This is the lower half of a height-adjustable strut on a worn arm support. Measured from its foot, an end plug 25.2 mm across reaches 15 mm up inside and is held by an M3 screw at 7 mm, at the front. A 25 mm tube slides in from above. Its sprung 7.9 mm button points to the rear, its lowest edge is 31 mm below the button, and screw heads on its outside begin 208 mm above the button. The strut must adjust over at least 160 mm in steps of 25 mm or less, and stay guided when fully out. It carries up to 60 N along its length and 10 N m of bending, outdoors. The product uses two, so 1,000 a year.

Height is set by a row of holes, so plain drawn tube will do: 6061-T6, 28 mm across with a 1.3 mm wall. Its 25.4 mm bore gives the sliding tube 0.2 mm a side. The tube is sawn, drilled in one jig and anodised.

Ten 8.2 mm holes, 20 mm apart, give 180 mm. The first is at 47 mm, where the sliding tube's lowest edge clears the plug by 1 mm.

The length of 240 mm works at both ends. At the top hole 44 mm of the inner tube is still guided, and at the lowest the rim stays 15 mm below the screw heads.

The button bears 60 N on 7.9 × 1.3 mm, or 6 MPa. Bending of 10 N m puts about 20 MPa on the section through a hole.

The part in FreeCAD (millimetres):

```python
"""Outer tube."""

import FreeCAD as App
import Part
from FreeCAD import Vector

OUTER_D = 28
OUTER_WALL = 1.3
OUTER_L = 240
HOLE_D = 8.2
HOLE_FIRST = 47
HOLE_PITCH = 20
HOLES = 10
PLUG_SCREW_Z = 7

tube = Part.makeCylinder(OUTER_D / 2, OUTER_L)
bore = Part.makeCylinder(OUTER_D / 2 - OUTER_WALL, OUTER_L + 2, Vector(0, 0, -1))
tube = tube.cut(bore)

for k in range(HOLES):
    at = Vector(0, 0, HOLE_FIRST + k * HOLE_PITCH)
    tube = tube.cut(Part.makeCylinder(HOLE_D / 2, OUTER_D, at, Vector(-1, 0, 0)))

tube = tube.cut(Part.makeCylinder(1.7, OUTER_D, Vector(0, 0, PLUG_SCREW_Z), Vector(1, 0, 0)))

result = tube.removeSplitter()
Part.show(result)
```
